This is the outer wall of a wheel balancer's chassis, 486 mm long and 305 mm deep, closed at the rear by a separate flat panel 415.7 mm wide. Heights are from its underside, depths from its front. A 50 mm bearing housing comes out through the spindle end at depth 73, height 83; it is lowered in from above and must not be touched. A cover for that opening has M5 screws at depths 36 and 110, height 124. At the same end the 5 mm base plate pokes out two tongues, 20 mm wide, at depths 57 and 248.5, whose M8 x 25 bolts go in from outside, through the wall, to holes 12 mm in from its outer face. The lid needs M5 rivet nuts at height 148, in the front 58 mm from the spindle end and in the far end at depth 110. Along the spindle end it has a low ledge, 24 mm wide and ending at depth 260, with its underside at 141.5 mm; elsewhere it clears 162 mm. Inner ribs carry the wheel's load. 600 a year.

One strip of 3 mm S235 makes the front and both ends, so the visible corners have no welds. It is laser cut flat, folded with 12 mm inner radii, welded to its neighbours and powder coated. At the rear it turns in 35 mm on each side, and the back panel fits between with 0.15 mm to spare at each edge.

The opening for the housing is a slot 54 mm wide, round at the bottom and open at the top: the housing drops in from above and keeps 2 mm of air all round. Two notches, 22 mm wide and 42 mm high, let the tongues out and leave height to stand an M8 x 25 bolt over its hole.

The wall is 162 mm high, but under the lid's ledge it drops to 140.5 mm, 1 mm below the lid. The cut runs 20 mm past the ledge, to 44 mm along the front and to depth 280, and so clears the lid's rounded step; the last 25 mm of the spindle end keep the full height. Rivet nuts get 7 mm holes and the cover's screws 5.5 mm.

The part in FreeCAD (millimetres):

```python
"""Chassis wall."""

import FreeCAD as App
import Part
from FreeCAD import Vector

SIDES = (-1, 1)
CLEAR = {3: 3.4, 4: 4.5, 5: 5.5, 6: 6.6, 8: 9, 10: 11}  # clearance holes by thread
RIVET_HOLE = 7
BOX_L = 486
BOX_D = 305
BOX_H = 162
BOX_T = 3
BOX_R = 12
BOX_RETURN = 35
FIX_Y, FIX_ACROSS = 57, 191.5
NOTCH_W, NOTCH_H = 22, 42
AXIS_Y, AXIS_Z, SHAFT_GAP = 73, 83, 54
PLATE_SCREWS = [(AXIS_Y + s * 37, 124) for s in SIDES]
LID_T = 2.5
LEDGE_X, LEDGE_Y, LEDGE_Z = -24, 260, 144
LID_SCREW_Z = 148
LID_SCREW_FRONT = -58
LID_SCREW_LEFT = 110

X = Vector(1, 0, 0)
Y = Vector(0, 1, 0)
Z = Vector(0, 0, 1)


def block(x, y, z, length, depth, height):
    """A box from its low corner."""
    return Part.makeBox(length, depth, height, Vector(x, y, z))


def round_along(shape, axis, radius):
    """Fillet the straight edges that run along an axis."""
    edges = [
        e for e in shape.Edges
        if e.tangentAt(e.FirstParameter).cross(axis).Length < 1e-6
    ]
    return shape.makeFillet(radius, edges)


outside = round_along(block(-BOX_L, 0, 0, BOX_L, BOX_D, BOX_H), Z, BOX_R + BOX_T)
inside = round_along(
    block(BOX_T - BOX_L, BOX_T, 0, BOX_L - 2 * BOX_T, BOX_D - 2 * BOX_T, BOX_H),
    Z,
    BOX_R,
)
back_opening = block(
    BOX_RETURN - BOX_L, BOX_D - 2 * BOX_T, 0, BOX_L - 2 * BOX_RETURN, 3 * BOX_T, BOX_H
)
wall = outside.cut(inside).cut(back_opening)

# lower under the lid's ledge
wall = wall.cut(block(LEDGE_X - 20, 0, LEDGE_Z - LID_T - 1, BOX_L, LEDGE_Y + 20, BOX_H))

slot_left = Vector(0, AXIS_Y - SHAFT_GAP / 2, AXIS_Z)
slot_right = Vector(0, AXIS_Y + SHAFT_GAP / 2, AXIS_Z)
slot_bottom = Vector(0, AXIS_Y, AXIS_Z - SHAFT_GAP / 2)
slot_sides = Part.makePolygon([
    slot_right,
    slot_right + Z * BOX_H,
    slot_left + Z * BOX_H,
    slot_left,
])
slot_outline = Part.Wire(
    [Part.Arc(slot_left, slot_bottom, slot_right).toShape()] + slot_sides.Edges
)
shaft_slot = Part.Face(slot_outline).extrude(Vector(-BOX_T, 0, 0))
notches = [
    round_along(
        block(-BOX_T, y - NOTCH_W / 2, -NOTCH_H, BOX_T, NOTCH_W, 2 * NOTCH_H), X, 6
    )
    for y in (FIX_Y, FIX_Y + FIX_ACROSS)
]
for cutter in [shaft_slot] + notches:
    wall = wall.cut(cutter)

front_nut = Part.makeCylinder(
    RIVET_HOLE / 2, BOX_T, Vector(LID_SCREW_FRONT, 0, LID_SCREW_Z), Y
)
left_nut = Part.makeCylinder(
    RIVET_HOLE / 2, BOX_T, Vector(-BOX_L, LID_SCREW_LEFT, LID_SCREW_Z), X
)
plate_holes = [
    Part.makeCylinder(CLEAR[5] / 2, BOX_T, Vector(-BOX_T, y, z), X)
    for y, z in PLATE_SCREWS
]
for cutter in [front_nut, left_nut] + plate_holes:
    wall = wall.cut(cutter)

result = wall.removeSplitter()
Part.show(result)
```
